A flooded underwater survey vehicle needs a smooth front end over its towing post and forward sonar. Distances run forward from the frame's front plate.

- Continue the hull's skin, which has a radius of 435 mm at the plate and narrows there at about 11°.
- Rest on the post's end: 100 mm across, at 454 mm, with four M8 threads on an 85 mm circle.
- A towing eye bolts on from outside. Its flange is 104 mm across, with a 20 mm spigot. A tow line snatches at it with 10 kN, up to 30° off the axis.
- Fit round a centring disc of 424 mm radius, from 0 to 15 mm.
- Clear the post's braces, which reach a radius of 315 mm near the plate and 64 mm at 260 mm.
- Let the sonar, 150 mm below the axis, hear through it.
- Flood freely, down to 6000 m; speed is 1.5 m/s. The hull's skin ends 1.5 mm behind the rim, and water passes there.
- Two a year.

The sea stands on both sides, so this part only guides water and needs no strength against depth. A plastic skin lets the sonar work through it. I choose ASA with a 6 mm wall, formed hot from thicker sheet over a male tool, then trimmed and drilled; two a year don't justify a closed mould.

The shape is part of an ellipsoid with half axes of 450 and 625 mm, centred 160 mm behind the plate. It meets the hull at 435 mm, and its wall already leans about 11° at the rim, so it lifts off the tool.

The front ends in a flat 114 mm across, at 460 mm. That covers both the post's end and the eye's flange, which hold it between them. Four 15 mm holes pass the bolts in their sleeves and a 20.5 mm hole the spigot. Without sleeves the tow's bolts would squeeze plastic, which creeps and lets them slacken. The sleeves are aluminium, 14 mm across with a 9 mm bore, and as long as the skin is thick there. Each hole leaves 0.5 mm round its sleeve, because its outer edge draws in by 0.35 mm at 6000 m. The eye bears on the post through metal: 111 MPa under a bolt's 10 kN, against a yield of 240. At the rim the inside clears the centring disc's front edge by 1.9 mm: close enough to centre it, and open enough to flood at the surface. At 6000 m it isn't. Pressure and cold shrink the skin by about 0.7% more than the aluminium disc and post. That takes 3.0 mm off its radius at the disc, and the wall's lean gives back only 0.65 as the rim draws forward, so the rim shuts on the disc. Four 20 mm flood holes therefore keep the nose open at any depth: two at the top and two at the bottom, centred 35 mm ahead of the plate, where their edges lie 10 mm ahead of the disc.

CAD program (OpenSCAD, mm):

```openscad
// Nose fairing.

$fn = 96;

HULL_R = 450;
NOSE_START = 5080;
NOSE_X = 5700;
NOSE_AXIS = 625;
NOSE_WALL = 6;
SEAMS = [830, 1300, 1686, 2175, 2972, 3843, 4820, 5240];
FRAME_END = SEAMS[len(SEAMS) - 1];
EYE_PCD = 85;
EYE_PILOT = 20;
SLEEVE_HOLE = 15;  // for a 14 mm sleeve round each of the eye's bolts, with room for the skin to shrink at depth
FLOOD_D = 20;  // flood holes, as the rim shuts on the centring disc at depth
FLOOD_X = 30;
FLOOD_Z = 35;
DOME_FN = 360;
eps = 0.1;

// The nose along Z from its seam, so much under the skin.
module nose_dome(inset, below) {
    rotate_extrude($fn = DOME_FN)
        intersection() {
            translate([0, NOSE_START - FRAME_END])
                scale([1, (NOSE_AXIS - inset) / (HULL_R - inset)])
                    circle(r = HULL_R - inset, $fn = DOME_FN);
            translate([0, -below])
                square([HULL_R, NOSE_X - FRAME_END - inset + below]);
        }
}

// A hole down through the flat tip of the nose.
module tip_hole(d) {
    translate([0, 0, NOSE_X - FRAME_END - 2 * NOSE_WALL])
        cylinder(d = d, h = 2 * NOSE_WALL + eps);
}

difference() {
    nose_dome(0, 0);
    nose_dome(NOSE_WALL, 1);

    for (a = [45:90:315])
        rotate([0, 0, a])
            translate([EYE_PCD / 2, 0, 0])
                tip_hole(SLEEVE_HOLE);
    tip_hole(EYE_PILOT + 0.5);

    // each goes through top and bottom
    for (x = [FLOOD_X, -FLOOD_X])
        translate([x, 0, FLOOD_Z])
            rotate([90, 0, 0])
                cylinder(d = FLOOD_D, h = 2 * HULL_R, center = true);
}
```
